A standing wheelchair needs a side member that ties its sloping frame beam to the front caster, the footplate and the lift's front pivot. 600 a year; indoors and wet yards.

Datum: floor under the rear axle, x forward, z up.
- Beam: tube, 55.2 × 20.2 mm inside. Its axis starts at (0, 127), rises at 37° and ends after 660 mm.
- Seat post, inner side, fixed through the beam's 2.4 mm wall, as (along, above) the beam's axis: M8 at (580, −16), (580, 6), (645, ±16); 8 mm dowels at (545, −18), (624, −16).
- Lift pivot: 12 mm shank at (533, 680); 16 mm crank pin at (528.2, 655.5) and 8 mm dowel at (537.6, 703.6), both shared with a disc behind.
- Actuator foot: M10 screw at (439, 458), which draws a 24 mm stud against the leg's outer face.
- Caster carrier: M8 at x 846 and 868, z 247 and 279. Footplate bracket: M8 at the same x, z 223.
- A 5 mm cable with a 10 mm plug must pass into the beam. The plug is 37 mm long, 18 mm of it at full thickness.
- Loads: 6.7 kN on the crank pin, with a similar opposite force at the pivot; 1 kN knock on the caster, 48 mm outside the leg's middle; 981 N on the footplate, about 164 mm inside it.

The joints to pivot, beam, caster and footplate all lie in one plane, so one flat piece can join them without a weld. Caster and footplate themselves stand off to its sides, so their loads bend it sideways too. I mill it from 6061-T6 plate, 19.05 mm thick, which enters the 20.2 mm cavity with about 1 mm to spare. A tang 54 mm high fills the beam's 55.2 mm height.

At 600 a year milling needs no casting tool, and the same job cuts the blind cable groove. That groove is 11 mm wide and deep. It passes the actuator's screw, then meets the knee's window near the neutral axis, where it costs least strength. On the way it bends twice by 31°, and there only about 10 mm of a stiff 10 mm plug gets round; this plug's grip is 18 mm long. So the plug can't be threaded through the groove as drawn: the cable must be laid in it, plug foremost, before the tang enters the beam. To change the cable, the leg must come out again.

Three slots and three windows take out weight. The ring round the knee's window should see about 120 MPa in the 1 kN knock, and the strips at the ankle about 175 MPa with 981 N on the footplate. Both are estimates to be tested; the alloy yields at 240 MPa.

The crank pin's hole and the dowel hole beside the pivot are reamed together with the disc, and the tang's two dowel holes with the beam, so that they line up although the pins fit tightly in the leg. The seat post is reamed on its own, to 8.12 mm, and its dowels only locate it.

The part in CadQuery (millimetres):

```python
"""Front leg. Leg, horn and tang in one plate, sketched in the chair's x and z and turned to lie along its stock.

The origin is the brief's (640, 450), and the part is turned 52 degrees anticlockwise about it. z runs through the thickness, on the right leg from the inner face outward; the left leg is the same piece facing the same way, so there z runs from the outer face inward, and the groove lies on the inner face.
"""

import math
import cadquery as cq

CLEAR = {3: 3.4, 4: 4.5, 5: 5.5, 6: 6.6, 8: 9, 10: 11}
PRESS = 0.03
DOWEL = 8
DOWEL_TIGHT = DOWEL - PRESS


def polar(radius, angle, about=(0, 0)):
    return about[0] + radius * math.cos(math.radians(angle)), about[1] + radius * math.sin(math.radians(angle))


def turned(point, angle, about=(0, 0)):
    return polar(point[1], angle + 90, polar(point[0], angle, about))


def heading(start, end):
    return math.degrees(math.atan2(end[1] - start[1], end[0] - start[0]))


WHEEL_R = 127
AXLE = (0, WHEEL_R)
BEAM_SLOPE = 37
BEAM_TO = 660
LEG_T = 19.05
TANG_H, TANG_FROM = 54, 528  # the leg's tang in the beam
STUD_AT = 550
POST_BOLTS, POST_DOWELS = [(580, -16), (580, 6), (645, -16), (645, 16)], [(545, -18), (624, -16)]
CABLE_GROOVE, GROOVE_WAY = 11, [(TANG_FROM - 10, 19.5), (590, 19.5), (622, 0), (BEAM_TO + 50, 0)]  # for the control cable, laid in before the tang enters the beam: past the actuator's stud, then on the knee's neutral axis
LEG_SLOPE, LEG_SLOTS = -40, [((622, 508), 50, 12), ((697, 445), 54, 18), ((770, 384), 52, 20)]  # upper end, length, width
LEG_FRONT, LEG_HEEL, LEG_FOOT, LEG_DATUM, LEG_NEST = 880, 835, 182, (640, 450), 52
CROTCH_AT, CROTCH_R = 685, 30  # along the beam
KNEE_WINDOW = [(546, 566, 12), (567, 538, 12), (590, 560, 14), (588, 591, 12), (551, 591, 12)]  # the ring round it bears a 1 kN knock on the caster at 120 MPa
HORN_WINDOW = [(545, 605, 7), (594, 605, 7), (592, 626, 30), (575, 660, 7), (548, 640, 12)]
ANKLE_WINDOW = [(830, 318, 7), (847, 340, 7), (864, 322, 12), (864, 302, 7), (843, 302, 7)]  # the strips beside it bear the whole user on one footplate at 175 MPa
BLOCK_BOLTS = [(x, z) for x in (846, 868) for z in (247, 279)]
BRACKET_BOLTS_AT = [(846, 223), (868, 223)]  # high in the foot bracket, 33 above the heel on which it pries


def on_beam(s, n=0):
    return turned((s, n), BEAM_SLOPE, AXLE)


def on_leg_stock(point):
    return turned((point[0] - LEG_DATUM[0], point[1] - LEG_DATUM[1]), LEG_NEST)


PIVOT = (533, 680)
CRANK_R = 25
CRANK_ANGLE = -101
CRANK_BODY = 16
CRANK_DOWEL_R = 24
PIN_SHANK = 12
FOOT_PIN = on_beam(STUD_AT)
CRANK, CRANK_DOWEL = polar(CRANK_R, CRANK_ANGLE), polar(-CRANK_DOWEL_R, CRANK_ANGLE)

plate = cq.Plane(origin=(*on_leg_stock((0, 0)), 0), xDir=(*polar(1, LEG_NEST), 0), normal=(0, 0, 1))


def rounded(corners):
    """An outline on the plate inside the corners (x, y, radius)."""
    points = [cq.Vector(x, y) for x, y, _ in corners]
    outline = cq.Workplane(plate)
    for k, (here, corner) in enumerate(zip(points, corners)):
        radius = corner[2]
        back, on = (points[k - 1] - here).normalized(), (points[(k + 1) % len(points)] - here).normalized()
        half = back.getAngle(on) / 2
        reach = radius / math.tan(half)
        start, end = here + back * reach, here + on * reach
        middle = here + (back + on).normalized() * (radius / math.sin(half) - radius)
        outline = outline.lineTo(start.x, start.y) if k else outline.moveTo(start.x, start.y)
        outline = outline.threePointArc((middle.x, middle.y), (end.x, end.y))
    return outline.close()


def slot(start, end, width):
    """A round-ended slot between two centres."""
    middle = (start[0] + end[0]) / 2, (start[1] + end[1]) / 2
    return cq.Workplane(plate).pushPoints([middle]).slot2D(math.dist(start, end) + width, width, heading(start, end))


leg = rounded([
    (*on_beam(TANG_FROM, -TANG_H / 2), 5), (*on_beam(CROTCH_AT, -TANG_H / 2), CROTCH_R), (LEG_HEEL - 18, 300, 40), (LEG_HEEL, 266, 40), (LEG_HEEL, LEG_FOOT, 14), (LEG_FRONT, LEG_FOOT, 14),
    (LEG_FRONT, 336, 50), (606, 558, 30), (607, 622, 90), (556, 726, 34), (489, 700, 30), (531, 606, 40), (*on_beam(BEAM_TO + 22, TANG_H / 2), 36), (*on_beam(TANG_FROM, TANG_H / 2), 5),
]).extrude(LEG_T)

for corners in (KNEE_WINDOW, HORN_WINDOW, ANKLE_WINDOW):
    leg = leg.cut(rounded(corners).extrude(LEG_T))
for top, length, width in LEG_SLOTS:
    leg = leg.cut(slot(top, polar(length, LEG_SLOPE, top), width).extrude(LEG_T))

for centres, diameter in (
    ([PIVOT], PIN_SHANK),
    ([turned(CRANK, 0, PIVOT)], CRANK_BODY),
    ([FOOT_PIN], CLEAR[10]),
    ([turned(CRANK_DOWEL, 0, PIVOT)] + [on_beam(*p) for p in POST_DOWELS], DOWEL_TIGHT),
    ([on_beam(*p) for p in POST_BOLTS], 8),
    (BLOCK_BOLTS + BRACKET_BOLTS_AT, CLEAR[8]),
):
    leg = leg.cut(cq.Workplane(plate).pushPoints(centres).circle(diameter / 2).extrude(LEG_T))

# cable way from the knee's window into the beam
for a, b in zip(GROOVE_WAY, GROOVE_WAY[1:]):
    leg = leg.cut(slot(on_beam(*a), on_beam(*b), CABLE_GROOVE).extrude(CABLE_GROOVE).translate((0, 0, LEG_T - CABLE_GROOVE)))

result = leg
```
